Cover over a spraying drone's batteries and electronics, taken off at every battery change. 200 a year.

Datum: centre of the body's top plate, z up from its face, y toward the tail.
- The rim stands at z = 3.4 on a foam seal along the plate's edge. Quarter corners: (0,284) (141,274) (235,180) (227,110) (162,110) (160,78) (113,31); radii 800, 50, 9, 9, 8, 9, 8.
- Clear the batteries (x ±75.5, y ±108.5, to z = 69), their handles (x ±50.5, y ±50, to z = 79), an antenna (54 mm across at (0,226), to z = 45) and a controller (72 x 48 mm at (0,-224), to z = 37).
- Four quarter-turn fasteners with 8 mm snap-in sleeves sit at (±132.8,±58.2), z = 23.9. Their brackets face the waist at 45° and lean inward 6°.
- Satellite signals must pass through.
- Full sun, rain, pesticide drift.

Radio signals rule out metal, and years of sun favour ASA. At 200 a year an injection mould of this size would not pay, so the shell is vacuum formed in one piece over a raised tool, then trimmed at the rim and drilled in a jig.

Forming needs draft. The sides lean in by 6 degrees, which also keeps them parallel to the fastener brackets. The crown meets the sides in a 7 mm radius, so the sheet is not pulled thin over a sharp edge.

The wall is 2 mm. The crown follows what lies beneath: 87 mm above the rim over the batteries, about 7 mm clear of their handles at the closest, and lower toward nose and tail. Four 8 mm holes in the waist take the fastener sleeves. The waisted outline and the domed crown stiffen the thin shell.

The part in CadQuery (millimetres):

```python
"""Canopy. z = 0 lies on its rim, 3.4 above the top plate's face."""

import math
import cadquery as cq


def cos(degrees):
    return math.cos(math.radians(degrees))


def tan(degrees):
    return math.tan(math.radians(degrees))


SIDES = (1, -1)
QUARTERS = [(1, 1), (-1, 1), (-1, -1), (1, -1)]
ARM_Z = 615  # plane of arms and booms
GAP = 50
ROOF = 4  # thickness of the top plate
ROOF_Z = ARM_Z + GAP / 2
TOP_Z = ROOF_Z + ROOF
OUTLINE = [(0, 284), (141, 274), (235, 180), (227, 110), (162, 110), (160, 78), (113, 31)]  # a quarter, nose to waist
OUTLINE_R = [800, 50, 9, 9, 8, 9, 8]
CANOPY_DRAFT, CANOPY_EDGE = 6, 7
CANOPY_WALL = 2
CROWN_X = (0, 40, 70, 100, 140, 190, 250)
CROWN = [(-300, (43, 43, 42, 41, 38, 31, 20)), (-225, (68, 67, 64, 57, 48, 37, 27)), (-150, (82, 81, 78, 65, 51, 40, 32)),
         (-75, (87, 86, 83, 69, 53, 42, 35)), (0, (87, 86, 83, 69, 53, 42, 35)), (75, (84, 83, 80, 67, 52, 41, 34)),
         (150, (77, 76, 73, 60, 46, 37, 30)), (225, (60, 59, 56, 46, 33, 26, 21)), (300, (31, 30, 28, 22, 15, 12, 10))]
SEAL = 5
SEAL_SQUEEZE = 1.6
CANOPY_Z = TOP_Z + SEAL - SEAL_SQUEEZE
LATCH_UP = 24
LATCH_HOLE = 8
LATCH_LIP = 1


def inset(points, by):
    """A polygon that runs anticlockwise, moved inward with mitred corners."""
    out = []
    for k, p in enumerate(points):
        before, after = p - points[k - 1], points[(k + 1) % len(points)] - p
        a, b = (cq.Vector(-v.y, v.x).normalized() for v in (before, after))
        out.append(p + (a + b) * (by / (1 + a.dot(b))))
    return out


def turn_at(points, k):
    """Degrees by which a polygon turns left at a corner."""
    a, b = points[k] - points[k - 1], points[(k + 1) % len(points)] - points[k]
    return math.degrees(math.atan2(a.cross(b).z, a.dot(b)))


def straights(points, radii):
    """The ends of what stays straight of each side once the corners are rounded."""
    n = len(points)
    cut = [r * tan(abs(turn_at(points, k)) / 2) for k, r in enumerate(radii)]
    ways = [(points[(k + 1) % n] - points[k]).normalized() for k in range(n)]
    return [(points[k] + way * cut[k], points[(k + 1) % n] - way * cut[(k + 1) % n]) for k, way in enumerate(ways)]


def rounded(points, radii):
    """Lines and arcs along a polygon with rounded corners."""
    sides, edges = straights(points, radii), []
    for k, (a, b) in enumerate(sides):
        edges.append(cq.Edge.makeLine(a, b))
        edges.append(cq.Edge.makeTangentArc(b, b - a, sides[(k + 1) % len(sides)][0]))
    return edges


LEFT_HALF = [(-x, y) for x, y in OUTLINE] + [(-x, -y) for x, y in OUTLINE[:0:-1]]
PLAN = [cq.Vector(s * x, s * y) for s in SIDES for x, y in LEFT_HALF]
PLAN_R = (OUTLINE_R + OUTLINE_R[:0:-1]) * 2


def plan(by=0, lean=0):
    """The body's outline, moved inward by a wall; lean moves it further and keeps its radii."""
    radii = [r - by * math.copysign(1, turn_at(PLAN, k)) for k, r in enumerate(PLAN_R)]
    return cq.Wire.assembleEdges(rounded(inset(PLAN, by + lean), radii))


CLIP_X, CLIP_Y = ((a + b) / 2 for a, b in zip(OUTLINE[5], OUTLINE[6]))
CLIP_IN = (CANOPY_WALL + LATCH_LIP) / cos(CANOPY_DRAFT) - (CANOPY_Z - TOP_Z) * tan(CANOPY_DRAFT)
CLIPS = [cq.Location((sx * CLIP_X, sy * CLIP_Y, TOP_Z - CANOPY_Z), (0, 0, 1), math.degrees(math.atan2(sy, -sx)))
         * cq.Location((CLIP_IN, 0, 0)) for sx, sy in QUARTERS]  # x points inward
LATCH = (cq.Location((0, 0, 0), (0, 1, 0), CANOPY_DRAFT)
         * cq.Location((0, 0, LATCH_UP), (0, 1, 0), -90))  # on the bracket's face; z points out of the canopy


def canopy_body(wall, below=0):
    """The canopy as a solid, less a wall; below: how far its sides run on under the rim."""
    across, base, high = [-x for x in CROWN_X[:0:-1]] + list(CROWN_X), -40, 100
    sections = []
    for y, heights in CROWN:
        points = [(x, z - wall * 1.03) for x, z in zip(across, heights[:0:-1] + heights)]
        sections.append(
            cq.Workplane("XZ", origin=(0, y, 0))
            .spline(points, parameters=across)
            .lineTo(across[-1], base)
            .lineTo(across[0], base)
            .close()
            .val()
        )
    outlines = [
        plan(wall / cos(CANOPY_DRAFT), z * tan(CANOPY_DRAFT)).moved(cq.Location((0, 0, z)))
        for z in (-below, high)
    ]
    return (
        cq.Workplane(obj=cq.Solid.makeLoft(outlines, True))
        .intersect(cq.Workplane(obj=cq.Solid.makeLoft(sections)))
        .faces(">Z")
        .edges()
        .fillet(CANOPY_EDGE - wall)
    )


latch_holes = (
    cq.Workplane("XY")
    .pushPoints([clip * LATCH for clip in CLIPS])
    .cylinder(5 * CANOPY_WALL, LATCH_HOLE / 2, combine=False)
)

canopy = canopy_body(0).cut(canopy_body(CANOPY_WALL, 1)).cut(latch_holes)

result = canopy
```
